- A fixed toothed pulley at the shoulder of a two-link wafer arm. The first link swings 180° round it, and the belt must turn the elbow back 360° relative to that link.
- Elbow pulley: 25 teeth, 64 mm away.
- Datum: shoulder axis; z = 0 at the top face of the still housing, up positive.
- Housing: 37.96 mm across, with four M3 threads on a 31 mm circle. It can be turned ±3.6° after assembly.
- Belt: 3GT, 6 mm wide, at z 1 to 7, its back 1.2 mm outside the tooth tips. It is laid on from above; the axis stands upright.
- A shaft 15 mm across turns inside; its flange, 32 mm across, starts at z 8.
- The link's inside leaves a radius of 28.5 mm, and its lid ends at z -5.
- The belt's idler, 24 mm across and at z 0 to 8, swings round with the link. It comes within 25.47 mm of the shoulder axis.
- Torque 2.3 Nm if a blade prong jams at mid-stroke; no backlash.
- Clean air; 60 pieces yearly.

The elbow must turn twice as far as the shoulder, so this pulley needs 2 x 25 = 50 teeth.

- **Turned 6061 with milled teeth, anodised.** At 60 a year a turned blank needs no tooling. It is screwed down on its own recess while the teeth are cut, so they run true to the housing.
- **Any tooth phase will do.** Half a tooth is 360/50/2 = 3.6°, which the housing's adjustment covers. The screw holes need not be timed to the teeth.
- **One rim, below.** With the axis upright the belt can only sink, and the open top lets it be laid on. At 50 mm across, the rim just covers the belt's back, and the idler passes it with 0.47 mm to spare.
- **Recess 38 mm wide and 2 mm deep.** It centres the pulley on the housing.
- **Four countersunk M3 screws.** They carry 2.3/0.0155/4 = 37 N each. Their heads stay below the shaft's flange, which turns 0.5 mm above the pulley.
- **Bore 21 mm.** It clears the turning shaft by 3 mm.

The model, in FreeCAD:

```python
"""Shoulder pulley. The large pulley of the first belt; it stands still on the housing while the inner link swings round it.

Here z = 0 is the pulley's underside, 2 mm below the housing's top face.
"""

import math
import FreeCAD as App
import Part
from FreeCAD import Vector

CLEARANCE = {2.5: 2.9, 3: 3.4, 4: 4.5, 5: 5.5, 6: 6.6}
SUNK_HEAD = 2.24
LEAD_IN = 0.3
PILOT_L = 2
TABLE_X = -47
TABLE_L = 54
UPRIGHT_LEVEL = TABLE_L / 2 - TABLE_X
FLANGE_T = 4
FLANGE_LEVEL = UPRIGHT_LEVEL - FLANGE_T
SHOULDER_D, SHOULDER_L, SHOULDER_BORE = 38, 33, 21
SHOULDER_TOP = FLANGE_LEVEL + SHOULDER_L
BELT_PITCH = 3
BELT_CORD = 0.38
LARGE_TEETH, GROOVE_R, GROOVE_DEPTH, TOOTH_TIP_R = 50, 0.85, 1.15, 0.3
TEETH_W = 7
RIM_HIGH = 1.5
INNER_TEETH_LEVEL = 103.5
SHOULDER_PULLEY_LEVEL = SHOULDER_TOP - PILOT_L
SHOULDER_RIM_T = INNER_TEETH_LEVEL - SHOULDER_PULLEY_LEVEL
SHOULDER_PULLEY_PCD = 31


def polar(r, degrees, z):
    return Vector(r * math.cos(math.radians(degrees)), r * math.sin(math.radians(degrees)), z)


def bolt_circle(pcd, count, z, start=45):
    return [polar(pcd / 2, start + 360 * k / count, z) for k in range(count)]


def seat(d, depth):
    """The H7 recess for the housing, with its lead-in."""
    return [
        Part.makeCylinder(d / 2, depth),
        Part.makeCone(d / 2 + LEAD_IN, d / 2, LEAD_IN),
    ]


def countersunk(place, m, depth):
    sink = (SUNK_HEAD - 1) * m / 2
    return [
        Part.makeCylinder(CLEARANCE[m] / 2, depth, place - Vector(0, 0, depth)),
        Part.makeCone(m / 2, SUNK_HEAD * m / 2, sink, place - Vector(0, 0, sink)),
    ]


def tip_radius(teeth):
    return teeth * BELT_PITCH / (2 * math.pi) - BELT_CORD


def rim_diameter(teeth):
    return round(2 * (tip_radius(teeth) + RIM_HIGH))


def towards(start, end, distance):
    return start + (end - start).normalize() * distance


def toothed_outline(teeth, z):
    tip = tip_radius(teeth)
    groove = tip - GROOVE_DEPTH + GROOVE_R
    # Centres of the tooth tip fillets: their radius, and their angle from the groove
    blend = tip - TOOTH_TIP_R
    swing = math.degrees(math.acos(
        (groove**2 + blend**2 - (GROOVE_R + TOOTH_TIP_R)**2) / (2 * groove * blend)))

    edges = []
    for k in range(teeth):
        angle = 360 * k / teeth
        centre = polar(groove, angle, z)
        fillets = []
        for a in (angle - swing, angle + swing):
            middle = polar(blend, a, z)
            outer = polar(tip, a, z)
            inner = towards(centre, middle, GROOVE_R)
            fillets.append((outer, towards(middle, (outer + inner) * 0.5, TOOTH_TIP_R), inner))
        (outer1, mid1, inner1), (outer2, mid2, inner2) = fillets
        next_outer = polar(tip, angle + 360 / teeth - swing, z)
        edges += [
            Part.Arc(outer1, mid1, inner1).toShape(),
            Part.Arc(inner1, polar(groove - GROOVE_R, angle, z), inner2).toShape(),
            Part.Arc(inner2, mid2, outer2).toShape(),
            Part.Arc(outer2, polar(tip, angle + 180 / teeth, z), next_outer).toShape(),
        ]
    return Part.Face(Part.Wire(edges))


top = SHOULDER_RIM_T + TEETH_W
PULLEY_SCREWS = bolt_circle(SHOULDER_PULLEY_PCD, 4, top)

rim = Part.makeCylinder(rim_diameter(LARGE_TEETH) / 2, SHOULDER_RIM_T)
toothed = toothed_outline(LARGE_TEETH, SHOULDER_RIM_T).extrude(Vector(0, 0, TEETH_W))
part = rim.fuse(toothed).removeSplitter()

cutters = [Part.makeCylinder(SHOULDER_BORE / 2, top)]
cutters += seat(SHOULDER_D, PILOT_L)
for place in PULLEY_SCREWS:
    cutters += countersunk(place, 3, top)
for cutter in cutters:
    part = part.cut(cutter)

result = part
Part.show(result)
```
